Please design the roller for a noughts-and-crosses game on a children's playhouse. Nine of them stand in three columns, and a child turns each one by hand to show a sign.

Each column has an upright steel rod, 12 mm in diameter, with three rollers stacked on it. Taking the top of the wooden crosspiece below as datum, a thin retaining washer, 25 mm across, sits 391.6 mm up. The rods are 95 mm apart, and wooden uprights stand 60 mm from the outer rods' axes. A roller must stay where it is left but turn easily, also in hot sun. Children will lean on it and pull at it, at worst with 500 N. It is outdoors all year, under a roof. We need 27,000 a year.

At 27,000 a year this is an injection moulding, in polypropylene. Three rollers of 130 mm would fill 390 mm of the 391.6 mm, which leaves 0.4 mm for each of the four faces. Polypropylene grows about 1.5 mm over that height in 25 degrees of warming, so the stack would stay free up to that. Hot sun can warm it by 40 degrees, though. The stack then grows 2.4 mm and the rod only 0.2 mm, so it would be about 0.6 mm too tall and jam. The roller is therefore 129 mm high.

The body is an open-bottomed skirt with a 2.5 mm wall, at most 76 mm across, so neighbours clear each other by about 19 mm. A sleeve runs down the middle and stands 1 mm below the skirt. The roller therefore rests on a small ring at the sleeve, on a washer fixed to the rod or on the crosspiece, and its own weight gives the friction that holds it. On the 42 mm hub of the one below, it would be carried round whenever that one is turned, and wouldn't stay where it was left. The rods' designer is therefore asked for two more retaining washers on each rod, gripping it with their undersides 130.3 and 260.9 mm up, to bear the middle and the top roller. They are pushed on from the rod's foot, so that their teeth bite against a pull downwards. With washers 0.3 mm thick, each roller has at least 1.3 mm of play, against 0.8 mm of growth in hot sun.

Two core pins meet halfway along the bore. It is 12.6 mm there and widens to both ends for draft. Four ribs take a push on the skirt to the sleeve. Whether they and the washers stand 500 N is to be tested, and the signs are still to be added.

The part in CadQuery (millimetres):

```python
"""Roller."""

from math import radians, tan
import cadquery as cq

ROLLER_D, ROLLER_H, ROLLER_WALL, ROLLER_BORE, HUB_D, HUB_H = 75, 129, 2.5, 12.6, 42, 7  # the height leaves room to grow in hot sun
SLEEVE_D, SLEEVE_OUT, RIBS, RIB_Z, RIB_TIP = 17.5, 1, 4, 25, 1  # the roller's open underside

draft, deck, wall = tan(radians(0.6)), ROLLER_H - HUB_H, ROLLER_WALL
rim, mouth = ROLLER_D / 2 + draft * deck / 2, ROLLER_BORE / 2 + draft * ROLLER_H / 2

profile = (
    cq.Sketch()
    .polygon([
        (mouth, 0), (SLEEVE_D / 2, 0), (SLEEVE_D / 2 + draft * ROLLER_H, ROLLER_H - wall),
        (HUB_D / 2 - wall - 1, ROLLER_H - wall), (HUB_D / 2 - wall, deck - wall),
        (rim - draft * deck - wall, deck - wall), (rim - wall, SLEEVE_OUT), (rim, SLEEVE_OUT),
        (rim - draft * deck, deck), (HUB_D / 2, deck), (HUB_D / 2 - 1, ROLLER_H),
        (mouth, ROLLER_H), (ROLLER_BORE / 2, ROLLER_H / 2), (mouth, 0),
    ])
    .vertices(cq.selectors.BoxSelector((SLEEVE_D / 2, deck - wall - 0.1, -1), (rim, ROLLER_H + 1, 1)))
    .fillet(wall / 2)
)
piece = cq.Workplane("XZ").placeSketch(profile).revolve(360, (0, 0, 0), (0, 1, 0))

for reach, top in (ROLLER_D / 2 - wall + 0.5, deck), (HUB_D / 2 - wall, ROLLER_H):  # ribs carry a push on the skirt to the sleeve
    height = top - wall / 2 - RIB_Z
    root = RIB_TIP / 2 + height * tan(radians(0.5))
    rib = (
        cq.Workplane("YZ", origin=(SLEEVE_D / 2 - 0.5, 0, RIB_Z))
        .polyline([(-RIB_TIP / 2, 0), (RIB_TIP / 2, 0), (root, height), (-root, height)])
        .close()
        .extrude(reach - SLEEVE_D / 2 + 0.5)
    )
    for i in range(RIBS):
        piece = piece.union(rib.rotate((0, 0, 0), (0, 0, 1), i * 360 / RIBS))

result = piece
```
